- Backs a thin ABS cover, 3 mm thick, at each end of a shuttle, so that it doesn't give when someone pushes on it. One end has buttons.
- Datum: the machine's middle, and the foremost point of the cover's inner face at this height. That face is an arc of about 1,890 mm radius, and leans 4° outward toward its top.
- Buttons up to 115 mm from the middle, about 20 mm above this piece. Push: 50 N.
- Supports, all at one height with M4 threads facing up: two side plates, 457 mm from the middle and 90.6 mm back, and one rib, 145 mm from the middle and 53.6 mm back. The rib is on the left at one end of the machine, on the right at the other.
- Two screws below, 293 mm from the middle and 40 mm back, need a driver from above.
- At the end without buttons, a switch 170 to 234 mm from the middle rises past this piece, its front 67 mm back. Its 18 mm shaft runs forward to the cover, 4 mm under this piece. A capacitor bank rises past it too, from 134 mm on the switch's side of the middle to 238 mm on the other, its front 70 mm back.
- -5 to 40 °C; the frame is aluminium. 1,200 a year.

The push has to get from the cover's middle to three points on the frame. A flat plate lying edge-on to the push does that best, so I rout it from 6 mm ABS sheet. Being the same plastic as the cover, it glues well and grows with it. It mustn't be cut by laser, which melts ABS and drives off hydrogen cyanide.

The cover leans and the plate's edge is square, so the gap between them opens from 0.05 mm at the underside to about 0.5 mm at the top. That takes a glue that fills gaps, not a thin solvent.

The front edge follows the cover's arc to 400 mm each side. The back is straight, which makes the plate about 63 mm deep at the middle, where bending is greatest. It narrows to some 24 mm before the ears on the side plates. There 50 N gives only about 3 MPa.

ABS grows more than aluminium. From 20 °C to either limit, each ear shifts at most about 0.8 mm, so the screw holes are slots, 8 × 4.5 mm, which give an M4 screw 2 mm each way.

The rib changes sides, so I cut a slot for it on both, and one piece fits both ends. Two 12 mm holes let a driver through to the screws below.

CAD program (CadQuery, mm):

```python
"""Fascia stiffener: the plate behind the cover, which is called the fascia here.

x runs across from the machine's middle, y forward to the cover, z up. The brief's datum lies at x = 0, y = 677.6; the plate's underside is at z = 164.
"""

import math
import cadquery as cq

SIDES = (1, -1)
PLATE_T = 10
SIDE_IN = 452
SIDE_X = SIDE_IN + PLATE_T / 2
RIB_IN = 140
RIB_END = 632
RIB_X = RIB_IN + PLATE_T / 2
SKIN = 3
NOSE_Y = 688
NOSE_R = 1900
NOSE_CENTRE = NOSE_Y - NOSE_R
BROW = [(300, 206), (355, 198)]  # x and z where the cover's upper edge steps down
FASCIA_INSET = 4.5
FASCIA_LEAN = 4
FASCIA_BLEND_X = 400
CHIN_INSET = 4
POST_ANGLE, POST_SET_BACK = 9, 20
STIFFENER_Z, STIFFENER_T, STIFFENER_BACK, EAR_Y, EAR_W = 164, 6, 614, 587, 24  # just below the buttons
CLEARANCE = {3: 3.4, 4: 4.5, 5: 5.5, 6: 6.6, 8: 9, 10: 11, 12: 13}


def on_nose(inset, x):
    """The point at x on an arc about the nose's centre, its radius smaller than NOSE_R by inset."""
    return (x, NOSE_CENTRE + math.sqrt((NOSE_R - inset) ** 2 - x * x))


def fascia_inset(z):
    return FASCIA_INSET + (BROW[0][1] - z) * math.tan(math.radians(FASCIA_LEAN))


POST_R = NOSE_R - CHIN_INSET - SKIN - POST_SET_BACK
POST_SCREWS = [
    (s * POST_R * math.sin(math.radians(POST_ANGLE)), NOSE_CENTRE + POST_R * math.cos(math.radians(POST_ANGLE)))
    for s in SIDES
]
EAR_SCREWS = [(s * SIDE_X, EAR_Y) for s in SIDES]
STIFFENER_SCREWS = [(s * RIB_X, RIB_END - 8) for s in SIDES]

nose = [on_nose(fascia_inset(STIFFENER_Z) + SKIN + 0.05, x) for x in (-FASCIA_BLEND_X, 0, FASCIA_BLEND_X)]
ear = [(SIDE_X + EAR_W / 2, EAR_Y + 9), (SIDE_X + EAR_W / 2, EAR_Y - 9), (SIDE_X - EAR_W / 2, EAR_Y - 9), (FASCIA_BLEND_X - 15, STIFFENER_BACK)]
stiffener = (
    cq.Workplane("XY", origin=(0, 0, STIFFENER_Z))
    .moveTo(*nose[0])
    .threePointArc(nose[1], nose[2])
    .polyline(ear + [(-x, y) for x, y in ear[::-1]], includeCurrent=True)
    .close()
    .pushPoints(EAR_SCREWS + STIFFENER_SCREWS)
    .slot2D(8, CLEARANCE[4])  # it grows with heat
    .pushPoints(POST_SCREWS)
    .circle(6)  # lets a driver reach the screws below
    .extrude(STIFFENER_T)
)

result = stiffener
```
